- Carries the short upright shaft of a pinion that turns a figure's head.
- Datum: top of the plate under it, on the pinion's axis.
- Shaft: 8 across, in two 688 bearings (8 x 16 x 5), one from 0 to 5 up, the other from 31 to 36. Shaft shoulder and clip hold the inner rings; the outer rings, 12 inside, must be held in line.
- A 10.5 spacer turns between the inner rings.
- Plate: hole 13; four countersunk M3 x 10 from below on a 22 circle, 6 of each above the datum.
- Pinion: 30 across, teeth from 37.5 up.
- A neighbouring housing's wall is 15 away on one side.
- Load: 228 N sideways at stall, 42 up. 40 a year.

The tooth force acts above both bearings, so the upper one gets more than the force itself: 228 × 39.5 / 31 = 290 N. Bearings at the far ends of a 36 long body keep that figure low.

I turn it from 6061 bar, 28 across, which clears the neighbour by 1. The M3 threads on the 22 circle then have 1.5 of wall inside and outside. That is thin, but the neighbour allows no more.

Each end has a seat, 16 M7 and 5 deep. Between them the bore is 14: wide enough for the turning spacer, and a shoulder that touches only the outer rings. The shoulders keep the rings apart, so no outer spacer is needed.

The price is two chuckings, one for each end. The second is held in a collet on the finished outside, to keep the seats in line. Lead-ins of 0.5 help the bearings start. The screw holes are blind, 12 deep, with 9 of thread.

CAD program (build123d, mm):

```python
"""Pinion housing."""

import math
from build123d import *

LEAD_IN = 0.5
RING_PRESS = 0.01
PINION_BEARING = (8, 10.6, 16, 5)
NECK_HOUSING_L = 36
PINION_HOUSING_D, PINION_HOUSING_BORE, PINION_HOUSING_CIRCLE = 28, 14, 22


def sin(degrees):
    return math.sin(math.radians(degrees))


def cos(degrees):
    return math.cos(math.radians(degrees))


def seat(point, way):
    """The place of a screw: under its head, z pointing out of the work."""
    return Plane(point, z_dir=way).location


def polar(r, angles):
    return [(r * cos(a), r * sin(a)) for a in angles]


def on(points, z, down=False):
    """Seats at these points of a level face."""
    return [seat((x, y, z), (0, 0, -1 if down else 1)) for x, y in points]


def drill(places, d, depth, above=0):
    """Holes in the part that is being built, from above each place down to depth under it."""
    with Locations(*[place * Pos(0, 0, (above - depth) / 2) for place in places]):
        Cylinder(d / 2, depth + above, mode=Mode.SUBTRACT)


def turned(profile):
    """Revolves an outline of (diameter, z) corners about the z axis."""
    with BuildSketch(Plane.XZ) as outline:
        Polygon(*[(d / 2, z) for d, z in profile], align=None)
    revolve(outline.sketch, Axis.Z)


DIAGONALS = (45, 135, 225, 315)
HANGING = (Align.CENTER, Align.CENTER, Align.MAX)
PINION_HOUSING_HOLES = polar(PINION_HOUSING_CIRCLE / 2, DIAGONALS)
DRILL_POINT = 0.3  # length of a 118 degree point, in diameters


def blind_holes(places, d, depth, core=None):
    """Drilled holes with their points; a tapped one runs on at its core size."""
    drill(places, d, depth - (core is not None) * d)
    drill(places, core or d, depth)
    with Locations(*[place * Pos(0, 0, -depth) for place in places]):
        Cone(0, (core or d) / 2, DRILL_POINT * (core or d), align=HANGING, mode=Mode.SUBTRACT)


TAPPED_DEPTH = 12
M3_CORE = 2.5
PINION_SEAT_D = PINION_BEARING[2] - RING_PRESS
PINION_SEAT = [(PINION_BEARING[2] + 1, 0), (PINION_SEAT_D, LEAD_IN), (PINION_SEAT_D, PINION_BEARING[3]), (PINION_HOUSING_BORE, PINION_BEARING[3])]
PINION_UPPER_SEAT = [(d, NECK_HOUSING_L - z) for d, z in PINION_SEAT]

with BuildPart() as housing:
    turned([(PINION_HOUSING_D, 0), (PINION_HOUSING_D, NECK_HOUSING_L), *PINION_UPPER_SEAT, *PINION_SEAT[::-1]])  # seats 16 M7
    blind_holes(on(PINION_HOUSING_HOLES, 0, down=True), 3, TAPPED_DEPTH, M3_CORE)

result = housing.part
```
